- Closes the cut end of a chair's sling rail, covers its sharp edge and stops the cloth's edge bead from creeping out.
- The rail is a powder-coated extrusion, 22 mm wide and 30 mm deep, with 2 mm corners at the cloth face and 8 mm corners at the belly.
- Datum: the cloth face. The bead's 8 mm channel is centred 5.7 mm below it and must stay free inside.
- A closed chamber, 17 mm wide, runs from 11.4 to 27.5 mm below the datum. Its belly corners have a 5.5 mm radius.
- The belly wall is 2.5 mm thick and has a 4.5 mm hole, centred 11 mm from the rail's end.
- It carries none of the sitter's weight, but fingers pick at it, and sun and frost work on it.
- Fitted with a mallet, without glue. Four a chair, 80,000 a year.

Fitting by mallet without glue asks for a part that gives and then grips. I mould it in black TPE of 90 Shore A.

A 2.5 mm plate follows the rail's outline and covers both the cut edge and the channel's mouth; its outer edge is rounded by 1 mm for the fingers. Only the closed chamber takes a plug, so the bead's channel stays free.

The plug is 15 mm long and has three ribs. Each has a 2.5 mm land that is 0.5 mm oversize all round, then a 17° lead-in that starts it into the chamber. The plug is hollow, so its walls can yield and the moulding has no thick lump.

Friction alone may relax in the sun, so a barb snaps into the belly hole. Its square face looks towards the plate and its slope towards the tip: it goes in easily and resists being pulled out. Its top is 1.3 mm beyond the chamber's belly face but only 0.8 mm above the last rib's land, which the rail squeezes back, so I count on a bite of 0.8 mm. The barb's foot reaches 0.5 mm below the chamber's face, into the plug's wall: the second rib's lead-in has sunk about 0.2 mm below that face there, and a foot that stopped at the face would leave the barb's first 0.3 mm hanging over a slit.

The model, in FreeCAD:

```python
"""Rail cap. The origin is at the rail's cut end, 16.5 mm below the cloth face; y points to the belly and z into the rail."""

import math

import FreeCAD as App
import Part
from FreeCAD import Vector

RAIL_W, RAIL_H, RAIL_TOP, RAIL_R = 22, 30, 16.5, 2
BELLY_R = 8
RAIL_WALL = 1.7
CHANNEL_D = 8
CHAMBER_WALL = 2.5  # sides and belly of the closed chamber
CHANNEL_V = RAIL_WALL + CHANNEL_D / 2 - RAIL_TOP
CHAMBER_V = CHANNEL_V + CHANNEL_D / 2 + RAIL_WALL
CAP_T, PLUG_L, PLUG_WALL = 2.5, 15, 2
RIBS, RIB_TIGHT, RIB_LAND, RIB_ANGLE = 3, 0.5, 2.5, 17  # barbed ribs round the plug, squeezed in the rail's chamber
CATCH_AT = 11
CATCH_W = 2.6
CATCH_H = 1.3
CATCH_ROOT = 0.5  # the barb's foot reaches so far below the chamber's face, into the sunken lead-in


def rail_outline(inset=0, top=-RAIL_TOP, corner=RAIL_R, z=0):
    """A flat top over a rounded belly; y points away from the sitter."""
    x, bottom, belly = RAIL_W / 2 - inset, RAIL_H - RAIL_TOP - inset, BELLY_R - inset
    up = Vector(0, 0, 1)
    arcs = [
        Part.makeCircle(corner, Vector(-x + corner, top + corner, z), up, 180, 270),
        Part.makeCircle(corner, Vector(x - corner, top + corner, z), up, 270, 360),
        Part.makeCircle(belly, Vector(x - belly, bottom - belly, z), up, 0, 90),
        Part.makeCircle(belly, Vector(-x + belly, bottom - belly, z), up, 90, 180),
    ]
    edges = []
    for arc, following in zip(arcs, arcs[1:] + arcs[:1]):
        side = Part.makeLine(arc.valueAt(arc.LastParameter), following.valueAt(following.FirstParameter))
        edges += [arc, side]
    return Part.Wire(edges)


def chamber(play):
    """Inset, top and corner of what fits the rail's closed chamber, with so much play all round."""
    return CHAMBER_WALL + play, CHAMBER_V + play, 1


def tapered(outline, z, length, angle):
    """A body that starts from the outline at z and narrows on all sides along its length."""
    inset, top, corner = outline
    narrowing = abs(length) * math.tan(math.radians(angle))
    start = rail_outline(inset, top, corner, z)
    end = rail_outline(inset + narrowing, top + narrowing, corner - narrowing, z + length)
    return Part.makeLoft([start, end], True, True)


def round_bottom(body, radius):
    """Fillet all edges of the lowest face."""
    bottom = min(body.Faces, key=lambda face: face.CenterOfMass.z)
    return body.makeFillet(radius, bottom.Edges)


def plug(outline, bore):
    """A hollow peg on z = 0, made of ribs: each is a tight land, then a lead-in."""
    parts = []
    for rib in range(RIBS):
        z = rib * PLUG_L / RIBS
        land = Part.Face(rail_outline(*outline, z)).extrude(Vector(0, 0, RIB_LAND))
        lead_in = tapered(outline, z + RIB_LAND, PLUG_L / RIBS - RIB_LAND, RIB_ANGLE)
        parts += [land, lead_in]
    peg = parts[0].multiFuse(parts[1:])
    hollow = round_bottom(tapered(bore, PLUG_L, -(PLUG_L - 0.2), 1), PLUG_WALL / 3)
    return peg.cut(hollow)


catch_y = RAIL_H - RAIL_TOP - CHAMBER_WALL
catch_z = CATCH_AT - CATCH_W / 2
catch_profile = Part.makePolygon(
    [
        Vector(-CATCH_W / 2, catch_y + y, catch_z + z)
        for y, z in [(-CATCH_ROOT, 0), (CATCH_H, 0), (CATCH_H, CATCH_W / 4), (0, CATCH_W), (-CATCH_ROOT, 0)]
    ]
)
catch = Part.Face(catch_profile).extrude(Vector(CATCH_W, 0, 0))

cap = round_bottom(tapered((0, -RAIL_TOP, RAIL_R), 0, -CAP_T, 3), 1)
cap = cap.fuse(plug(chamber(-RIB_TIGHT), chamber(PLUG_WALL))).fuse(catch).removeSplitter()

result = cap
Part.show(result)
```
